- First gear of a servo's reduction, on the motor's shaft.
- Shaft: plain steel, 1.5 mm h6 (1.494 to 1.500), ending 3.6 mm in front of the motor's face. That face is the datum. A fixed 6 mm nose round the shaft is 1.2 mm high.
- Drives a wheel of 42 teeth, module 0.3, 20° pressure angle, profile shift −0.5. It lies 1.9 to 2.9 mm from the datum, with 0.1 mm of float each way, on an axis 7.65 mm away.
- Ratio 42:9.
- 11 mN m at stall; 17,900 rpm unloaded; greased.
- No flat or key on the shaft.
- 30,000 needed a year.

With a plain shaft, the bore's grip has to carry all the torque. The bore is reamed to 1.48 H7, so it is 0.004 to 0.020 mm tight. The loosest fit presses with about 90 MPa and holds 0.12 × 90 × π × 1.5² × 1.7 / 2 = 65 N mm, six times the stall torque. The tightest stretches the bore by up to 1.4%, which calls for a ductile metal: phosphor bronze, turned and hobbed from bar.

The ratio fixes nine teeth. A profile shift of +0.5 matches the wheel and keeps so few teeth from being undercut. The gear is 3.54 mm across its tips.

It is 2 mm long and ends flush with the shaft, so the press ram stops on the shaft's end. That covers the wheel's whole float and leaves 0.4 mm to the motor's nose. The bore has a lead-in on the motor side.

The model, in FreeCAD:

```python
"""Motor pinion. Z = 0 is its outer end, flush with the shaft's, and +Z points toward the motor.

MOTOR_PINION_Z counts the other way, forward, on a scale that has the motor's face at 5.
"""

import math

import FreeCAD as App
import Part
from FreeCAD import Vector

MOTOR_FACE = 5
MOTOR_SHAFT, MOTOR_SHAFT_LENGTH = 1.5, 3.6

SHIFT, SHORT_TIP, ROOT_BLEND = 0.5, 0.9, 0.4
count = 9
module = 0.3
pressure = math.radians(20)
backlash = 0.015  # how much thinner each tooth is cut
pitch_r = count * module / 2
tip_r = pitch_r + (SHORT_TIP + SHIFT) * module
root_r = pitch_r + (SHIFT - 1.25) * module

MOTOR_PINION_Z = (6.6, MOTOR_FACE + MOTOR_SHAFT_LENGTH)  # pressed flush: the ram stops on the shaft's end
LEAD_IN = 0.15
MOTOR_PRESS = 0.02  # the motor's pinion drives by its grip alone: reamed H7, on an h6 shaft
MOTOR_PINION_BORE = MOTOR_SHAFT - MOTOR_PRESS


def polar(radius, angle):
    return Vector(radius * math.cos(math.radians(angle)), radius * math.sin(math.radians(angle)), 0)


def arc(a, b, c):
    return Part.Arc(a, b, c).toShape()


def arc_middle(start, end, tangent):
    """The middle of the arc from start to end that sets off along tangent."""
    chord = end - start
    t = Vector(tangent).normalize()
    u = Vector(chord).normalize()
    return start + (t + u) * (chord.Length / (2 * (1 + t.dot(u))))


def half_tooth(radius):
    """Half the angle that an involute tooth spans at that radius; under the base circle its flank is radial."""
    roll = math.acos(min(pitch_r * math.cos(pressure) / radius, 1))
    thickness = module * (math.pi / 2 + 2 * SHIFT * math.tan(pressure)) - backlash
    return math.degrees(thickness / (2 * pitch_r) + math.tan(pressure) - pressure - math.tan(roll) + roll)


def toothed():
    """The outline of a spur gear, with a tooth on +X. The flanks curve into the roots, as the hob leaves them."""
    pitch = 360 / count
    start = max(root_r + ROOT_BLEND * module, pitch_r * math.cos(pressure))
    flank = (start, 0.6 * start + 0.4 * tip_r, tip_r)

    def at(radius, side):
        return polar(radius, side * half_tooth(radius))

    heel = half_tooth(start) + math.degrees(0.7 * ROOT_BLEND * module / root_r)

    def blend(side):
        foot, end = at(start, side), polar(root_r, side * heel)
        return [foot, arc_middle(foot, end, foot * -1), end]

    tooth = [
        arc(*reversed(blend(-1))),
        arc(*[at(radius, -1) for radius in flank]),
        arc(at(tip_r, -1), at(tip_r, 0), at(tip_r, 1)),
        arc(*[at(radius, 1) for radius in reversed(flank)]),
        arc(*blend(1)),
        arc(*[polar(root_r, angle) for angle in (heel, pitch / 2, pitch - heel)]),
    ]
    edges = [edge.rotated(Vector(0, 0, 0), Vector(0, 0, 1), k * pitch) for k in range(count) for edge in tooth]
    return Part.Face(Part.Wire(edges))


long = MOTOR_PINION_Z[1] - MOTOR_PINION_Z[0]
bore = MOTOR_PINION_BORE

gear = toothed().extrude(Vector(0, 0, long))
gear = gear.cut(Part.makeCylinder(bore / 2, long))
gear = gear.cut(Part.makeCone(bore / 2, bore / 2 + LEAD_IN, LEAD_IN, Vector(0, 0, long - LEAD_IN)))

result = gear
Part.show(result)
```
